Wire wound round a stator tooth turns sharply at the end of the steel. This piece lies under those end turns and keeps them in place. Each motor takes 48, so 28,800 are needed a year.

Datum: the tooth's end face, at its root on the slot floor, 100 mm from the motor's axis.
- Tooth: 9.5 wide, 13.4 long from the root to the back of its tip. Paper cuffs 0.25 thick stand 2 mm up on both sides.
- Coil: 48 turns, 1.2 over the enamel, in five layers 5.5 thick, wound at 20 N. Its first wire leaves outward over the root, up to 2.5 mm off the middle.
- Keep clear: the rotor bore, 15 mm inward of the root, and a jacket shoulder 2 mm outward.
- Thermal class 155; cast in resin afterwards.

The quantity pays for a mould, and PPS with 40% glass fills thin walls and stands the heat. The mould parts on the face that lies on the steel.

A saddle 9.5 wide fits between the cuffs. It is 3.5 high with 1.5 radii, so its rounding starts where the cuffs end. Taut wire presses only where it bends, above the side walls. These are 1.2 thick: 20 × 48 / (1.2 × 12.4) = 65 MPa, which this compound carries. The saddle is hollow below, to keep the walls even.

Two fences, 17 wide and 9 high, hold the layers to the height of the finished coil. The outer one has a gap 7 wide above the saddle for the first wire. The fences end 0.6 short of both the bore and, at their corners, the shoulder. I gate at the outer fence's foot, so that the stub points away from the rotor.

The part in build123d (millimetres):

```python
"""Tooth insulator. A saddle on the end of a tooth, between the cuffs of two liners; z = 0 lies on the stack."""

from build123d import *

EDGE = 0.5
TOOTH_W = 9.5
SLOT_FLOOR = 100
TIP_BACK = 86.6
SADDLE_H, SADDLE_R, SADDLE_WALL = 3.5, 1.5, 1.2  # the insulator under each end turn
FENCE_W, FENCE_T, FENCE_H, FENCE_GAP, FENCE_DRAFT = 17, 1, 9, 7, 0.5  # its two fences; the start tail passes the outer one
SADDLE_FILLET = 0.3


def fences():
    """On the tooth's tip and on the yoke; y = 0 is the slot floor."""
    with BuildSketch() as plan:
        with Locations((0, FENCE_T / 2), (0, TIP_BACK - SLOT_FLOOR - FENCE_T / 2)):
            Rectangle(FENCE_W, FENCE_T)
    return plan.sketch


plan, span = fences(), SLOT_FLOOR - TIP_BACK
with BuildPart() as insulator:
    with BuildSketch(Plane.XZ.offset(-FENCE_T / 2)) as saddle:
        Rectangle(TOOTH_W, SADDLE_H, align=(Align.CENTER, Align.MIN))
        fillet(saddle.vertices().group_by(Axis.Y)[-1], SADDLE_R)
    extrude(amount=span + FENCE_T)
    extrude(plan, amount=FENCE_H, taper=FENCE_DRAFT)
    with BuildSketch(Plane.XY.offset(SADDLE_H)):
        Rectangle(FENCE_GAP, 2 * FENCE_T)
    extrude(amount=FENCE_H, taper=-FENCE_DRAFT, mode=Mode.SUBTRACT)
    with BuildSketch():
        with Locations((0, -span / 2)):
            RectangleRounded(TOOTH_W - 2 * SADDLE_WALL, span - FENCE_T, EDGE)
    extrude(amount=SADDLE_H - SADDLE_WALL, taper=FENCE_DRAFT, mode=Mode.SUBTRACT)
    fillet(insulator.faces().filter_by(Plane.XY).group_by(Axis.Z)[1].edges(), SADDLE_FILLET)

result = insulator.part
```
